Please design the right side arm of a pair of metal sunglasses, from the hinge to the tip piece behind the ear. It is also the spring that grips the head.

Datum: the hinge pin. The arm's front end lies level with the pin and butts on a face 3 mm high, whose outer side is 2.7 mm outside the pin. A hinge eye 1 mm thick is joined to the arm's inner side. Its face lies 2.1 mm outside the pin until 4.5 mm back, then slopes in to 1.2 mm at 6.3 mm back, and its tail ends 9 mm back.

The tip piece is 23.5 mm long. It starts 8 mm inward, 111 mm back and 15 mm down, and points 0.30 in, 0.78 back and 0.56 down. The ear's top is about 85 mm back, and the optician must be able to re-bend there.

A 1 N outward pull on the tip piece, 123 mm back, must spread it at least 20 mm and leave no set. Sweat and sunscreen; 3,000 a year.

Spread and strength pull against each other, so the material comes first. In 1.5 mm wire, 1 N acts 114 mm behind the eye's tail and gives 114/0.331 = 345 MPa. Beta titanium yields at 770 MPa or more, and at a modulus of 80 GPa the wire spreads about 25 mm. Grade 2 titanium thick enough not to yield, 1.7 mm, would spread only about 12 mm.

The first 4.5 mm is pressed to 0.6 x 2.94 mm. That fills the space between the eye's face and the 2.7 mm outer line, meets almost the full height of the stop, and keeps the wire's section area. Alone, this flat would see about 700 MPa, so it relies on the eye's tail behind it. It blends to round over 1.8 mm.

Behind it the wire bows gently inward on an 800 mm radius. At 85 mm it turns 36.5 degrees down and inward on a 20 mm radius. Straight wire on both sides, 11 mm before and 19 mm after, lets the optician move that bend.

CAD program (CadQuery, mm):

```python
"""Temple right.

The origin is on the wire's axis at the front end, 1.95 mm outside the hinge pin; x points outward, y back and z up.
"""

from math import radians
import cadquery as cq

TEMPLE_L, TEMPLE_D = 140, 1.5
FLAT_L, FLAT_T, FLAT_H = 4.5, 0.4 * TEMPLE_D, 1.96 * TEMPLE_D  # pressed flat at the hinge
ROUND_FROM = FLAT_L + 1.2 * TEMPLE_D
BOW_FROM, BOW, BOW_R, BOW_LEAN = 25, 3.5, 800, 22  # the bow round the head, and its lean downward
EAR_FROM, EAR, EAR_R, EAR_LEAN = 11, 36.5, 20, 25  # the bend behind the ear, and its lean toward the head
NECK_L = 8
BLADE_L = 15.5


def position(loc):
    return cq.Vector(*loc.toTuple()[0])


def wire_path(*moves):
    """A bender's path from the origin along y, first bending toward -x; each move is (feed, turn, bend, radius)."""
    edges, at = [], cq.Location(cq.Plane((0, 0, 0), (-1, 0, 0), (0, 1, 0)))
    for feed, turn, bend, radius in moves:
        start = position(at)
        at = at * cq.Location((0, 0, feed), (0, 0, 1), turn)
        edges.append(cq.Edge.makeLine(start, position(at)))
        if bend:
            steps = [
                at * cq.Location((radius, 0, 0), (0, 1, 0), bend * t) * cq.Location((-radius, 0, 0))
                for t in (0, 0.5, 1)
            ]
            edges.append(cq.Edge.makeThreePointArc(*(position(s) for s in steps)))
            at = steps[-1]
    return edges


DROP_L = TEMPLE_L - BOW_FROM - radians(BOW) * BOW_R - EAR_FROM - radians(EAR) * EAR_R - NECK_L - BLADE_L
TEMPLE_PATH = wire_path((BOW_FROM, -BOW_LEAN, BOW, BOW_R), (EAR_FROM, BOW_LEAN + EAR_LEAN - 90, EAR, EAR_R), (DROP_L, 0, 0, 0))


def make_temple_right():
    first = cq.Edge.makeLine(cq.Vector(0, ROUND_FROM, 0), TEMPLE_PATH[0].endPoint())
    path = cq.Wire.assembleEdges([first, *TEMPLE_PATH[1:]])
    temple = (
        cq.Workplane("XZ", origin=(0, ROUND_FROM, 0))
        .circle(TEMPLE_D / 2)
        .sweep(path, transition="transformed")
    )

    wire = cq.Sketch().circle(TEMPLE_D / 2)
    flat = (
        cq.Sketch()
        .rect(FLAT_T, FLAT_H)
        .vertices()
        .fillet(FLAT_T / 4)
        .reset()
        .moved(cq.Location(((TEMPLE_D - FLAT_T) / 2, 0, 0)))
    )
    flat_plane = cq.Workplane("XZ", origin=(0, FLAT_L, 0))
    hinge_end = flat_plane.placeSketch(flat).extrude(FLAT_L)  # its front end butts on the 3 mm high face, which stops the open arm
    transition = (
        cq.Workplane("XZ", origin=(0, FLAT_L, 0))
        .placeSketch(flat, wire.moved(cq.Location((0, 0, FLAT_L - ROUND_FROM))))
        .loft()
    )
    return temple.union(hinge_end).union(transition)


result = make_temple_right()
```
